Under the spinning cutter we want a plate that glides over stubble and bumps, so that the disc above doesn't drag. It idles on its own bearing.

Datum: the cutter's axis, with z=0 at the blades' underside. Three blades pivot at radius 87.5; their tips cut at 109.5, and their tails are 13 mm long. The blade screws' heads are 9 mm across and reach z=−3. Owners must undo them from below, with a 3 mm key, while this part stays on.

A hub above it, 50 mm across, has its face at z=−5.5 and pilots for three 3.5 mm screws at radius 19, at 90°, 210° and 330°. A cap 55 mm across closes it from below, with a 21.8 mm spigot that passes through.

Worst load: half the mower, 49 N, grounding on its edge. Wet grass, grit. 60,000 a year.

Flat sheet is enough here, so it is blanked and pierced at one stroke, then tumbled to break the edges. Aluminium 5052-H32 resists wet grass and is light on the bearing.

At 200 mm across, the plate lets the tips cut 9.5 mm beyond it, while a folded blade's tail reaches only to about its edge. Three 12 mm holes on the blades' pivot circle pass both key and screw; the owner turns the plate until they line up. A 22 mm centre hole fits the cap's spigot.

The thickness is 2 mm. With 49 N at the edge, 75 mm beyond the hub, and half the hub's rim (79 mm) carrying it, mean stress is 6 x 49 x 75 / (79 x 2²) = 70 MPa. By plate theory it peaks at about 100 MPa on the side of the load, well below a yield of about 190. The bend sets the thickness: by the same theory a 1.5 mm sheet bends about 2.8 mm under the outer edges of the screw heads, of 2.5 mm available, and touches the spinning heads under the worst load. At 2 mm the bend is 2.8 x (1.5 / 2)³ = 1.2 mm, which leaves 1.3 mm. This still needs a test.

The plate's upper face lies against the hub, so its underside is at z=−7.5. The cap's designer is asked to make the spigot 0.5 mm longer than for a 1.5 mm sheet.

CAD program (build123d, mm):

```python
"""Skid plate. Here z=0 is its own underside, 7.5 mm below the blades' underside."""

import math
from build123d import *

SMALL_SCREW, COVER_SCREW, CHASSIS_SCREW = 2.9, 3.5, 4.2  # thread-forming screws for plastics
CLEAR = {SMALL_SCREW: 3.3, COVER_SCREW: 4, CHASSIS_SCREW: 4.7}
BEARING_608 = (8, 22, 7)
PIVOT_R = 87.5
BLADES = 3
SKID_T = 2  # a 1.5 mm sheet would bend up against the blade screws' heads
SKID_D = 200
SKID_HOLE = 12
SKID_SCREW_R = 19


def polar(r, degrees):
    return r * math.cos(math.radians(degrees)), r * math.sin(math.radians(degrees))


def skid_screws():
    return [polar(SKID_SCREW_R, angle) for angle in (90, 210, 330)]


with BuildPart() as plate:
    with BuildSketch():
        Circle(SKID_D / 2)
        Circle(BEARING_608[1] / 2, mode=Mode.SUBTRACT)
        with PolarLocations(PIVOT_R, BLADES, 30):
            Circle(SKID_HOLE / 2, mode=Mode.SUBTRACT)
        with Locations(skid_screws()):
            Circle(CLEAR[COVER_SCREW] / 2, mode=Mode.SUBTRACT)
    extrude(amount=SKID_T)

result = plate.part
```
